In a syringe pump, a vertical lead screw behind a plate moves a plunger in front of it. This part links them.

X forward, Y sideways, from the screw's axis; Z up from the part's underside (mm).
- Nut: 16 diameter, 20 long, its flange on top with two M3 screws 22 apart, at any angle.
- Ball guide block: mounting face at X 13, 40 wide, centred at Y 32, Z 20, with M3 threads on a 28 square.
- Plate: X 27 to 42, with a slot 12 wide and 69.5 high centred on Y 0. The part travels 61.5, and the slot's ends must stop it.
- Plunger: stands at X 62, held by an M4 thumbscrew from below. It must find its own centre in the glass barrel.
- An inductive sensor above, behind the plate, detects the part at the top of its stroke.
- Load: the motor can push 174 N if the plunger jams.
- Splashes of water and ethanol, 5 to 40 °C.
- Annual quantity: 300.

A block on the guide with a finger through the plate does the job, milled in one piece of 6061-T6, so no joint can shift between nut and plunger. The home sensor detects aluminium too.

The slot fixes the finger's height: 69.5 - 61.5 = 8 mm. It is 7 mm wide, 2.5 mm clear on each side. With a jammed plunger, the bending where the finger becomes straight is 174 x 40.5 / (7 x 8² / 6) = 94 MPa, about a third of the alloy's yield. Root fillets of 8.5 mm are the largest that clear the guide block.

The plunger's hole is 4.3 mm for an M4 screw, so the plunger can centre itself before it is tightened.

The block is 26 mm deep, leaving 4.9 mm each side of the nut's bore. I turned the nut's screws 55 degrees: straight across, only 0.5 mm would remain outside their threads, and now it is 2.5 mm. Deep counterbores let short M3 screws reach the guide. It is anodised black.

The model, in CadQuery:

```python
"""Pump slide."""

import cadquery as cq

PITCH = {3: 0.5}
CORE = {3: 2.5}
CLEAR = {3: 3.4}
COUNTERBORE = {3: 6.5}
NUT_D = 16
NUT_FLANGE = 4
WIDE_12_TOP, WIDE_12_BLOCK_W = 14, 40
PLATE_BACK = -15
PORT_X = 20
FINGER_W = 7
FINGER_H = 8
PUMP_SCREW, PUMP_RAIL_Y = -42, 32
BLOCK_SCREW, BLOCK_GRIP = 3, 9
NUT_SCREW, NUT_SCREW_L = 3, 10

face = PLATE_BACK - WIDE_12_TOP - PUMP_SCREW
finger_end = PORT_X - PUMP_SCREW + 7
thread_depth = NUT_SCREW_L - NUT_FLANGE + 1.5

body = (
    cq.Workplane("XY", origin=(-face, -13, 0))
    .box(2 * face, PUMP_RAIL_Y + 20 + 13, WIDE_12_BLOCK_W, centered=False)
)
finger = (
    cq.Workplane("XY", origin=(face, -FINGER_W / 2, 0))
    .box(finger_end - face, FINGER_W, FINGER_H, centered=False)
)
part = body.union(finger)
part = (
    part.edges("|Z")
    .edges(cq.selectors.BoxSelector((face - 1, -FINGER_W, 0), (face + 1, FINGER_W, FINGER_H)))
    .fillet(8.5)
)
part = part.edges("|Z").edges(">X").fillet(3)

# Nut bore and the hole in the finger
part = part.cut(cq.Workplane("XY").circle((NUT_D + 0.2) / 2).extrude(WIDE_12_BLOCK_W))
part = part.cut(
    cq.Workplane("XY").center(PORT_X - PUMP_SCREW, 0).circle(4.3 / 2).extrude(FINGER_H)
)

# Pump block screws, sunk from the back
back = cq.Plane(
    origin=(-face, PUMP_RAIL_Y, WIDE_12_BLOCK_W / 2), xDir=(0, 1, 0), normal=(-1, 0, 0)
)
part = (
    part.copyWorkplane(cq.Workplane(back))
    .rarray(28, 28, 2, 2)
    .cboreHole(CLEAR[BLOCK_SCREW], COUNTERBORE[BLOCK_SCREW], 2 * face - BLOCK_GRIP)
)

# Pump nut screws, blind threads in the top
part = (
    part.copyWorkplane(cq.Workplane("XY", origin=(0, 0, WIDE_12_BLOCK_W)))
    .polarArray(22 / 2, 55 + 90, 360, 2)
    .cboreHole(CORE[NUT_SCREW], NUT_SCREW, thread_depth, thread_depth + 3 * PITCH[NUT_SCREW])
)

result = part
```
